This bracket is the outer half of a walking robot's thigh, and it holds the knee servo from both sides. Datum: the middle of its back, with x outward and y up.

- Knee axis at (22.5, −14.5), parallel to the back. The inner faces at the servo must be 41 mm apart.
- One side takes the servo's 22 mm horn: four M2 screws on a 16 mm circle, at 0, 90, 180 and 270° to x. The other takes a clip-in bush for an 8 mm hole in 1.5 mm sheet. Left and right legs swap these sides.
- At the back, a mating part has M2 holes on a 16 mm square and a 10 mm cable window, both centred on the datum.
- The servo folds 120° down. Its flanges then straddle the bracket's lower edge, with 24 mm between them.
- Torque: 0.36 N m steady, 1.65 at stall.

3,000 a year.

Two cheeks and a web in one piece of 1.5 mm aluminium, the thickness that the bush needs. The blank is laser-cut; a forming die in a small press makes all four bends in one stroke, since they all turn the same way. The lips, 4.5 mm high, are too short for a common brake die.

The cheeks crank down to the knee axis and end in an 11 mm radius round it. Both have the same pattern, an 8 mm hole and eight 2.2 mm holes on the 16 mm circle, so either takes horn or bush and one part serves both sides of the robot. At stall each of the four horn screws carries 1.65 / (4 × 0.008) = 52 N. A window and two small holes lie beside the pattern.

A lip along each long edge stiffens the web, with a round relief at each end. The upper lip is 35 mm long. The lower one is only 22 mm, so that the folding servo's flanges pass it with 1 mm on each side. The web has the 10 mm cable window and an 8 mm grid of holes, four of which take the mating part.

The part in CadQuery (millimetres):

```python
"""Femur fork."""

import math
import cadquery as cq

FEMUR = (64.5, -14.5)  # from the lift axis, the joint at the thigh's inner end, to the knee axis: outward and up
M2_CLEAR = 2.2
HORN_FACE = 20.5
HORN_PCD = 16
PIVOT_D = 8
BRACKET_T, BEND_R = 1.5, 1.5
BEND_OUT = BEND_R + BRACKET_T
BRACKET_GAP = 2 * HORN_FACE
CHEEK_W, CHEEK_R = 24.5, 11
LIP_W, LIP_L = 29, 35
LIP_SHORT = 22  # the fork's lower lip passes between the knee servo's flanges
FORK_LIPS = (LIP_L, LIP_SHORT)
LIP_H = 4.5  # one thickness past the bend
RELIEF = 1.5
WEB_GRID, WEB_WINDOW, WEB_WINDOW_R = 8, 10, 2  # a bus plug passes the window
WEB_SCREWS = [(a * WEB_GRID, b * WEB_GRID) for a in (1, -1) for b in (1, -1)]
WEB_HOLES = WEB_SCREWS + [(0, s * WEB_GRID) for s in (1, -1)] + [(s * WEB_GRID, 0) for s in (1, -1)] + [(a, 2 * b) for a, b in WEB_SCREWS]
WINDOW_L, WINDOW_W, WINDOW_R = 10, 6.5, 1
TIE_D, TIE_OUT, TIE_SPAN = 1.6, 15.5, 16  # two small holes beside the cheek's window
FORK_BACK = 42  # lift axis to this bracket's back
FORK_PIVOT, FORK_SHOULDER, FORK_HEEL, FORK_WINDOW, FORK_CRANK = (FEMUR[0] - FORK_BACK, FEMUR[1]), 16, 3.5, 15, 45


def tangent_point(point, centre, radius, side):
    """Where a line from the point touches the circle; side 1 is the left one, seen from the point."""
    dx, dy = point[0] - centre[0], point[1] - centre[1]
    angle = math.atan2(dy, dx) - side * math.acos(radius / math.hypot(dx, dy))
    return centre[0] + radius * math.cos(angle), centre[1] + radius * math.sin(angle)


def pivot_cheek(pivot, shoulder, heel, window, crank):
    """A cheek from the end of its bend to the pivot; it takes either the horn or the bush."""
    top, bottom = (shoulder, CHEEK_W / 2), (heel, -CHEEK_W / 2)
    z = BRACKET_GAP / 2
    blank = (
        cq.Workplane("XY", origin=(0, 0, z))
        .moveTo(*tangent_point(bottom, pivot, CHEEK_R, -1))
        .threePointArc((pivot[0] + CHEEK_R, pivot[1]), tangent_point(top, pivot, CHEEK_R, 1))
        .lineTo(*top)
        .lineTo(BEND_OUT, CHEEK_W / 2)
        .lineTo(BEND_OUT, -CHEEK_W / 2)
        .lineTo(*bottom)
        .close()
        .extrude(BRACKET_T)
        .edges(cq.selectors.NearestToPointSelector((*top, z + BRACKET_T / 2)))
        .fillet(2)
    )
    turn = math.radians(-crank)
    plane = cq.Plane(origin=(*pivot, z), xDir=(math.cos(turn), math.sin(turn), 0), normal=(0, 0, 1))
    holes = (
        cq.Workplane(plane)
        .circle(PIVOT_D / 2)
        .polarArray(HORN_PCD / 2, 0, 360, 8)
        .circle(M2_CLEAR / 2)
        .pushPoints([(-TIE_OUT, TIE_SPAN / 2), (-TIE_OUT, -TIE_SPAN / 2)])
        .circle(TIE_D / 2)
        .extrude(BRACKET_T)
    )
    opening = (
        cq.Workplane(plane)
        .center(-window, 0)
        .rect(WINDOW_W, WINDOW_L)
        .extrude(BRACKET_T)
        .edges("|Z")
        .fillet(WINDOW_R)
    )
    return blank.cut(holes).cut(opening)


def fork_cheek():
    return pivot_cheek(FORK_PIVOT, FORK_SHOULDER, FORK_HEEL, FORK_WINDOW, FORK_CRANK)


def lipped_web(lips):
    """The flat between the four bends: x across the cheeks, y from cheek to cheek."""
    width = LIP_W - 2 * BEND_OUT
    reliefs = [(side * width / 2, end * (length + RELIEF) / 2) for side, length in zip((1, -1), lips) for end in (1, -1)]
    window = cq.Workplane("YZ").rect(WEB_WINDOW, WEB_WINDOW).extrude(BRACKET_T).edges("|X").fillet(WEB_WINDOW_R)
    return (
        cq.Workplane("YZ")
        .rect(width, BRACKET_GAP - 2 * BEND_R)
        .extrude(BRACKET_T)
        .pushPoints(reliefs)
        .circle(RELIEF / 2)
        .cutThruAll()
        .pushPoints(WEB_HOLES)
        .circle(M2_CLEAR / 2)
        .cutThruAll()
        .cut(window)
    )


def bend(plane, span, side, length):
    """One of two bends that rise from a web, span apart outside."""
    x = side * (span / 2 - BEND_OUT)
    k = math.sqrt(0.5)
    return (
        cq.Workplane(plane)
        .moveTo(x, 0)
        .threePointArc((x + side * k * BEND_OUT, (1 - k) * BEND_OUT), (x + side * BEND_OUT, BEND_OUT))
        .lineTo(x + side * BEND_R, BEND_OUT)
        .threePointArc((x + side * k * BEND_R, BEND_OUT - k * BEND_R), (x, BRACKET_T))
        .close()
        .extrude(length / 2, both=True)
    )


ALONG_CHEEK_BENDS = cq.Plane(origin=(0, 0, 0), xDir=(0, 0, 1), normal=(0, 1, 0))
ALONG_LIP_BENDS = cq.Plane(origin=(0, 0, 0), xDir=(0, 1, 0), normal=(0, 0, -1))
cheek = fork_cheek()
lips = FORK_LIPS

bracket = lipped_web(lips)
for side in (1, -1):
    bracket = bracket.union(bend(ALONG_CHEEK_BENDS, BRACKET_GAP + 2 * BRACKET_T, side, CHEEK_W))
for side, length in zip((1, -1), lips):
    flange = cq.Workplane("XY").box(LIP_H - BEND_OUT, BRACKET_T, length).translate(
        ((LIP_H + BEND_OUT) / 2, side * (LIP_W - BRACKET_T) / 2, 0)
    )
    bracket = bracket.union(bend(ALONG_LIP_BENDS, LIP_W, side, length)).union(flange)
bracket = bracket.union(cheek).union(cheek.mirror("XY"))

result = bracket
```
